- Holds the foot of a formed plastic cover, about 0.5 kg, on a robot's deck.
- Datum: deck top at the robot's middle; y to the rear, z up.
- Deck: 5 thick, front edge at y = -277, with an M4 thread at y = -186.
- Cover: its inside runs from y = -279 at z = 10 to y = -265 at z = 32, and bows gently sideways. Its wall varies by 1 either way. No screw may show outside.
- Another cover's edge stands in front of the deck, up to z = 7.
- The screw is driven from straight above, between equipment at y = -150 and a trim strip on the cover's upper edge, which reaches in to y = -195.
- The cover must shift by 1 in any direction along the deck to set its seams.
- 200 a year, indoors.

The lug has to follow a doubly curved wall whose thickness is uncertain. I print it in PA12, which gives the curve at no extra effort, and bond it to the cover.

It is an L, 36 wide. The upright's face keeps 1.5 mm from the cover's inside. Elastic adhesive fills that gap and takes up the wall's 1 mm of scatter. The face runs from z = 10 to 32 on a slant, about 950 mm² of bond, plenty for half a kilogram.

Below z = 10 the front steps back to y = -267. That keeps it 3 above the other cover's edge and 10 inside the deck's.

The foot is 6 thick and runs back to y = -176, so that its screw stands in the open shaft where a driver can reach it. Its hole is 6 for an M4 screw, which gives 1 mm of shift all round; a large washer covers it.

CAD program (CadQuery, mm):

```python
"""Foot lug, where it stands in the robot: z = 0 is the floor, and the deck's top, the brief's datum, lies at z = 290."""

import math
import cadquery as cq

SEAM = 1
SKIRT_WALL = 2.7  # the mean wall that the stock ABS sheet draws down to
LUG_BED = 1.5  # the bosses lie in a bed of polyurethane adhesive, which takes up 1 more or less of wall
RING_Z = 297
RING_PLAN = (285, 311, 42, 42, 32, 14)
WAIST_PLAN = (208, 270, 44.5, 42, 2, 14)
FLANK_ANGLE = 15
SKIRT_FLARE = 2.8
TRIM_Z = 588
LUG_W = 36
LUG_H = 16
LUG_REACH = 10
FLOAT_HOLE = 6
FOOT_LUG_Y = -186
PLATE_INSET = 8
DECK_Z = 285
DECK_T = 5
DECK_TOP = DECK_Z + DECK_T


def polar(r, degrees):
    return r * math.cos(math.radians(degrees)), r * math.sin(math.radians(degrees))


def plan(sizes, inset, z):
    """The closed outline of the body at one height."""
    nose, nose_r, bow, hollow_r, hollow, corner_r = sizes
    point, heading, quarter = cq.Vector(0, inset - nose, z), 0, []
    for r, turn in ((nose_r - inset, bow), (-hollow_r - inset, -hollow), (corner_r - inset, 90 - FLANK_ANGLE - bow + hollow), (None, FLANK_ANGLE)):
        r = r or -point.y / polar(1, turn)[1]
        centre = point + cq.Vector(*polar(r, heading + 90))
        quarter += [centre + cq.Vector(*polar(r, heading - 90 + turn * k / 2)) for k in (1, 2)]
        point, heading = quarter[-1], heading + turn
    right = quarter[1:-2] + quarter[-1:] + [cq.Vector(p.x, -p.y, z) for p in quarter[-3:0:-1]] + [cq.Vector(0, nose - inset, z)]
    points = right + [cq.Vector(-p.x, -p.y, z) for p in right] + right[:1]
    return cq.Wire.assembleEdges([cq.Edge.makeThreePointArc(*points[k:k + 3]) for k in range(0, len(points) - 1, 2)])


def blend(z0, z1, plan0, plan1, power, inset, rows, past=0):
    """A body that leaves the upright plan0 at z0 and curves to plan1 at z1; past: further rows beyond it."""
    sections, steepest = [], abs((plan1[0] - plan0[0]) / (z1 - z0)) * power
    for k in range(rows + past + 1):
        t = k / rows
        sizes = [a + (b - a) * t ** power for a, b in zip(plan0, plan1)]
        sections.append(plan(sizes, inset * math.hypot(1, steepest * t ** (power - 1)), z0 + (z1 - z0) * t))
    return cq.Workplane(obj=cq.Solid.makeLoft(sections))


def flare(inset):
    return blend(TRIM_Z, RING_Z, WAIST_PLAN, RING_PLAN, SKIRT_FLARE, inset, 14, past=1)


FOOT_LUG_T = 6


def foot_lug_block():
    nose = -RING_PLAN[0] + PLATE_INSET + LUG_REACH
    return (
        cq.Workplane("YZ")
        .polyline([
            (nose, DECK_TOP),
            (FOOT_LUG_Y + LUG_REACH, DECK_TOP),
            (FOOT_LUG_Y + LUG_REACH, DECK_TOP + FOOT_LUG_T),
            (nose + 2 * LUG_REACH, DECK_TOP + FOOT_LUG_T),
            (nose + 2 * LUG_REACH, DECK_TOP + 2 * LUG_H),
            (-RING_PLAN[0], DECK_TOP + 2 * LUG_H),
            (-RING_PLAN[0], RING_Z + 3 * SEAM),
            (nose, RING_Z + 3 * SEAM),
        ])
        .close()
        .extrude(LUG_W / 2, both=True)
    )


def make_foot_lug():
    hole = cq.Workplane("XY", origin=(0, FOOT_LUG_Y, DECK_TOP)).circle(FLOAT_HOLE / 2).extrude(FOOT_LUG_T)
    return foot_lug_block().intersect(flare(SKIRT_WALL + LUG_BED)).cut(hole)


result = make_foot_lug()
```
